- In a plate reader's drawer, this lever pushes the microplate into the far corner of its nest, and lets go when the drawer is out.
- Datum: pivot axis at the height of the nest's ledge; x along the plate, y across it, z up.
- Pivot: 4.5 mm steel post. Lever swing: 12°, clockwise from above, until it meets a 4.5 mm post at (-29, 9.5).
- The nest's near corner is at (-19.2, 5.9). Plates stand at z = 0, or at z = 7 on an adapter whose corner is cut away.
- A compression spring, 4.8 mm outside and 38 mm long when free, pushes along +y at x = -44.5, z = 5.2, from a wall at y = -4.8. It gives 2.3 N at 20.8 mm.
- A 3 mm steel pin at (-44.5, 27), reaching down to z = -9.8, meets a fixed wall and opens the lever.
- Room: x = -55 to 5, y = -4.8 to 41, below z = 10.5. It reaches y = 41 only left of x = -33.5; from there to x = -18 it ends at y = 13.5 to 16, and right of x = -12 at y = 6.5. Its corners, seen from above, are rounded to a radius of 3 mm.
- 1,000 a year, wiped with ethanol, up to 50 °C.

Acetal runs dry on a steel post and stands ethanol. The lever is a flat outline, so I mill it from plate; 1,000 a year then need no mould.

- **Thickness:** 10 mm, from z = 0.2 to 10.2. It reaches a plate on the ledge and still overlaps one on the adapter by 3.2 mm.
- **Nose:** a 45° face meets the plate's corner, so one push seats the plate both ways. With the spring at about 1.6 N after 7° of swing, the plate feels roughly 1.6 x 44.5 / 17 = 4.2 N.
- **Spring bore:** 5.5 mm wide and 20 mm deep. A spring this slender would bow without a guide. The arm keeps 0.75 mm beside the bore at its thinnest.
- **Pin:** pressed into a 3 mm hole. It stands 27 mm to the side of the pivot, so the wall opens the lever with 2.3 x 44.5 / 27 = 3.8 N.
- **Pivot bore:** 4.6 mm, for 0.1 mm of play.

The model, in CadQuery:

```python
"""Latch, in the plate reader's coordinates: the brief's datum is at (459, 55, 106)."""

import math
import cadquery as cq

LATCH_PIVOT = (459, 55)
LATCH_PIN = (414.5, 82)
LATCH_Z = (106.2, 116.2)
PIVOT_D = 4.5
LATCH_PIN_D = 3
SPRING_AT = (LATCH_PIN[0], sum(LATCH_Z) / 2)
SPRING_Y = (50.2, 71)
SPRING_D = 4.8

(x, y), (px, py) = LATCH_PIVOT, LATCH_PIN
# corners of the outline, each with its radius
lever = [(px - 4, y - 4, 2), (x + 4, y - 4, 3.9), (x + 4, y + 4, 3.9), (442, y + 4, 2.6), (437, 64, 0.8), (434.5, 64, 0.8), (434.5, 56, 2.6), (px + 3.5, 56, 3), (px + 3.5, py + 4, 3), (px - 4, py + 4, 3)]

latch = (
    cq.Workplane("XY", origin=(0, 0, LATCH_Z[0]))
    .polyline([corner[:2] for corner in lever])
    .close()
    .moveTo(*LATCH_PIVOT)
    .circle((PIVOT_D + 0.1) / 2)
    .moveTo(*LATCH_PIN)
    .circle(LATCH_PIN_D / 2)
    .extrude(LATCH_Z[1] - LATCH_Z[0])
)
for cx, cy, r in lever:
    corner = cq.selectors.NearestToPointSelector((cx, cy, sum(LATCH_Z) / 2))
    latch = latch.edges("|Z").edges(corner).fillet(r)

# guides the spring
spring_r = (SPRING_D + 0.7) / 2
tip_r = spring_r - 1.6 * math.tan(math.radians(59))
spring_hole = (
    cq.Workplane("XY", origin=(SPRING_AT[0], 0, SPRING_AT[1]))
    .polyline([
        (0, SPRING_Y[0]),
        (spring_r, SPRING_Y[0]),
        (spring_r, SPRING_Y[1]),
        (tip_r, SPRING_Y[1] + 1.6),
        (0, SPRING_Y[1] + 1.6),
    ])
    .close()
    .revolve(360, (0, 0, 0), (0, 1, 0))
)

result = latch.cut(spring_hole)
```
